- Push knob on top of a honey extractor's gearbox. A palm presses it to brake the spinning basket.
- Datum: the knob's lower face in the released position, on the axis of an upright 12.7 mm steel rod. The rod reaches 14 mm above the datum and must be fixed to the knob for good.
- A coil spring, 20.2 mm outside and 17.2 mm inside, pushes up on the lower face.
- The knob travels down 3 mm at most, to the top of a 26 mm round turret.
- A clear lid is hinged in front. Upright, its face stands 35 mm from the rod's axis. It should fall a little past upright and then lean on the knob, about 110 mm above the hinge.
- Load: 100 N from the palm. The knob is also turned by hand to unscrew the rod.
- Sticky hands, washing. 1,500 a year.

A palm wants a broad, smooth top, and the lid wants a stop that lets it pass upright. A 32 mm head does both: its rim stands 16 mm from the axis, so the lid leans (35 - 16) / 110, nearly 10 degrees past upright, and stays there by its weight. The head has a low dome and rounded edges.

Below it a stem, 20.5 mm thick and 12 mm long, gives the spring its full seat and lifts the head for the fingers that turn it.

I mould the knob in glass-filled nylon straight onto the rod, whose end is knurled. That saves a screw or glue and holds when the knob is turned. The rod sits 14 mm deep, with 3.9 mm of plastic round it and 3.5 mm above it, so the walls are nearly even and the 100 N goes straight into the rod's end. The mould parts at the rim of the head, and the stem widens slightly toward it.

The part in FreeCAD (millimetres):

```python
"""Brake knob. z = 0 is the face on which the spring bears."""

import math

import FreeCAD as App
import Part
from FreeCAD import Vector

INCH = 25.4
KNOB_STEM_D, KNOB_STEM_L, KNOB_D, KNOB_RIM, KNOB_DOME, KNOB_SEAT = 20.5, 12, 32, 3.5, 2, 14
ROD_D, ROD_CHAMFER = INCH / 2, 0.7

top = KNOB_STEM_L + KNOB_RIM + KNOB_DOME
rim = Vector(KNOB_D / 2, 0, KNOB_STEM_L + KNOB_RIM)
dome_r = ((KNOB_D / 2) ** 2 + KNOB_DOME**2) / (2 * KNOB_DOME)
dome_mid = Vector(KNOB_D / 4, 0, top - dome_r + math.sqrt(dome_r**2 - (KNOB_D / 4) ** 2))

outline = Part.makePolygon([
    Vector(0, 0, 0),
    Vector(KNOB_STEM_D / 2, 0, 0),
    Vector(KNOB_STEM_D / 2 + 0.2, 0, KNOB_STEM_L),
    Vector(KNOB_D / 2 - 0.1, 0, KNOB_STEM_L + 0.5),
    rim,
])
dome = Part.Arc(rim, dome_mid, Vector(0, 0, top)).toShape()
axis = Part.makeLine(Vector(0, 0, top), Vector(0, 0, 0))
profile = Part.Face(Part.Wire(outline.Edges + [dome, axis]))
knob = profile.revolve(Vector(0, 0, 0), Vector(0, 0, 1), 360)

# the two edges of the rim, closed circles with a single vertex
rim_edges = [
    e for e in knob.Edges
    if len(e.Vertexes) == 1
    and KNOB_STEM_L + 0.2 < e.Vertexes[0].Z < KNOB_STEM_L + KNOB_RIM + 0.5
]
knob = knob.makeFillet(1, rim_edges)

# seat of the brake rod, with the chamfer of its upper end
rod_end = Part.makeCylinder(ROD_D / 2, KNOB_SEAT - ROD_CHAMFER).fuse(
    Part.makeCone(ROD_D / 2, ROD_D / 2 - ROD_CHAMFER, ROD_CHAMFER, Vector(0, 0, KNOB_SEAT - ROD_CHAMFER))
)

result = knob.cut(rod_end)
Part.show(result)
```
